- One of two long members in the floor frame under a robot's column.
- Datum: its front end, which butts against a cross beam 100 wide and 150 high.
- Cross members of the same section meet its inner side at 330, 510 and 1,140.
- A deck lies on top of the whole frame and ends at 1,210. A foot plate 100 wide sits below at 1,140.
- The column stands midway between the two members, at 420. Their centre lines are 280 apart.
- On the outer side, at mid height, an anchor bracket takes two M12 bolts at 951 and 1,059. Nobody can reach a loose nut there later.
- Load on the pair: 3,840 N and a tilt of 1,400 N m at the column. Supports lie at −190 and 1,140.
- A ribbed plastic plug closes the rear end after coating.
- Wet floor, washed down.
- 1,000 a year.

The deck has to lie flat on every member, so this one takes the beams' height: a 100 × 150 × 5 box section in S235, which welds readily. It is sawn to 1,210, the deck's rear edge.

Bending is mild. Tilt to one side is the worst case: one member then carries 3,840 / 2 + 1,400 / 0.28 = 6,920 N at the column. Between the supports that gives 2,290 N m / 95,900 mm³ = 24 MPa.

Two Ø13.5 holes in one side wall, at mid height, pass the bracket's bolts. They lie where bending stress is near zero. Nuts can be welded behind them through the open end before the frame is closed.

The section is symmetrical, so the same piece turned half round its length serves the other side. A coat after welding protects its outside from the wet floor. The coat hardly reaches the inside, so water has to be kept out. A ribbed plug alone isn't watertight, and the two bolt holes lead inside as well: the plug's rim and the bolts in their holes must be set in sealant.

CAD program (FreeCAD, mm):

```python
"""Rail, drawn standing on its front end, which lies on z = 0. Its height runs along y, and its outer side faces +x."""

import FreeCAD as App
import Part
from FreeCAD import Vector

CLEARANCE = {2.5: 2.9, 3: 3.4, 4: 4.5, 5: 5.5, 6: 6.6, 8: 9, 12: 13.5}
BRACKET_BOLTS = 108
BRACKET_BOLT = (12, 25)
BRACKET_Y = 585
BEAM_W, BEAM_H, BEAM_WALL, BEAM_R = 100, 150, 5, 10
BASE_FRONT = -800
BASE_REAR = 790
RAIL_X = 140  # the rails, and the front beams, lie twice this apart
BEAM_Y = (BASE_FRONT + BEAM_W / 2, BASE_FRONT + BEAM_W / 2 + 2 * RAIL_X)
RAIL_FRONT = BEAM_Y[1] + BEAM_W / 2
RAIL_L = BASE_REAR - RAIL_FRONT


def rounded_bar(width, height, corner, length):
    bar = Part.makeBox(width, height, length, Vector(-width / 2, -height / 2, 0))
    upright = [e for e in bar.Edges if e.BoundBox.ZLength > length / 2]
    return bar.makeFillet(corner, upright)


def box_tube(width, height, wall, corner, length):
    outside = rounded_bar(width, height, corner, length)
    inside = rounded_bar(width - 2 * wall, height - 2 * wall, corner - wall, length)
    return outside.cut(inside)


def rail_holes():
    over = 0.2
    d = CLEARANCE[BRACKET_BOLT[0]]
    x = BEAM_W / 2 - BEAM_WALL - over
    return [
        Part.makeCylinder(
            d / 2,
            BEAM_WALL + 2 * over,
            Vector(x, 0, BRACKET_Y - RAIL_FRONT + k * BRACKET_BOLTS / 2),
            Vector(1, 0, 0),
        )
        for k in (-1, 1)
    ]


result = box_tube(BEAM_W, BEAM_H, BEAM_WALL, BEAM_R, RAIL_L).cut(rail_holes())
Part.show(result)
```
